- What it does: closes the front of an O-ring gland in a small coupling, while a male insert passes through it.
- Datum: coupling mouth y=0, rearward; flow axis z=0, z up; mm.
- Housing: blind slot open at the top, y=5.45–6.55 at the axis, widening 0.6° a side upward; round bottom of radius 4.7, floor at z=−4.7.
- O-ring 5×1 behind, in a ø7.0 gland starting at y=6.5.
- Insert: nose ø5.3. When fully home, its 45° cone runs from ø5.3 at y=5.94 to ø7.3 at y=4.94. It must not touch.
- A latch spring, ø3.8 at y=7.5, stands on z=4.3 and overlaps the slot; 1.7 to 3.1 N downward.
- Seal drag and pressure push forward with about 7 N.
- Ethanol and bleach wipes, 0–49 °C. 100,000 a year.

A plate dropped in from above closes the gland without screws or glue. It is 1.0 mm thick at the axis and slightly wedge-shaped, with the same 0.6 degree draft as its slot, so it goes in freely and ends with 0.1 mm of total play. The round bottom, radius 4.6 mm, rests on the slot's floor.

The top edge is at z=4.3, level with the spring's seat. Part of the spring stands on it and keeps the plate down.

The bore is 5.6 mm: 0.15 mm clear of the nose all round, yet well inside the O-ring's outer diameter, so the ring can't come out. The front half is countersunk at 45 degrees, which guides the nose in and clears the insert's cone when it is home.

With only 7 N to carry, unfilled medical PP is enough. It is moulded flat, parted in the plate's middle plane and gated on the top edge.

The model, in CadQuery:

```python
"""Seal retainer."""

from math import radians, tan
import cadquery as cq

HEIGHT = 15.5
DRAFT = 0.6
PLAY = 0.2
LEAD_IN = 0.3
HALF_WIDTH = 6.1
SLOT_Y = 3.15
POCKET_Z = 4.3
GLAND_WIDTH = 1.3
NOSE_D = 5.3
RETAINER_Y, RETAINER_THICKNESS, RETAINER_R, RETAINER_MOUTH_D = 6.0, 1.0, 4.6, 6.8
SPACER_WIDTH = 0.6
GLAND_Y = RETAINER_Y + RETAINER_THICKNESS / 2
SPACER_Y = GLAND_Y + GLAND_WIDTH
LIP_Y = SPACER_Y + SPACER_WIDTH + GLAND_WIDTH


def turned(*corners):
    """A solid of revolution about the flow axis, from (diameter, y) corners."""
    return (
        cq.Workplane("XY")
        .polyline([(d / 2, y) for d, y in corners])
        .close()
        .revolve(360, (0, 0, 0), (0, 1, 0))
    )


def drafted(length):
    """What the draft adds to a diameter over that length."""
    return 2 * length * tan(radians(DRAFT))


def retainer_blank(play, top):
    """The seal retainer's round-bottomed wedge or, with play, its slot in the housing; both have the same floor."""
    radius, floor = RETAINER_R + play, -RETAINER_R - PLAY / 2
    outline = (
        cq.Workplane("XZ")
        .center(0, floor + HEIGHT / 2)
        .slot2D(HEIGHT, 2 * radius, 90)
        .extrude(-LIP_Y)
    )
    return (
        cq.Workplane("XY", origin=(0, RETAINER_Y, floor))
        .rect(2 * HALF_WIDTH, RETAINER_THICKNESS + play - drafted(radius))
        .extrude(top - floor, taper=-DRAFT)
        .intersect(outline)
    )


# It drops into its slot in front of the seals, and the latch spring stands on its top edge
bore = NOSE_D + LEAD_IN
retainer = retainer_blank(0, POCKET_Z).cut(
    turned(
        (0, SLOT_Y),
        (RETAINER_MOUTH_D, SLOT_Y),
        (RETAINER_MOUTH_D, GLAND_Y - RETAINER_THICKNESS - PLAY / 2),
        (bore, RETAINER_Y),
        (bore, LIP_Y),
        (0, LIP_Y),
    )
)

result = retainer
```
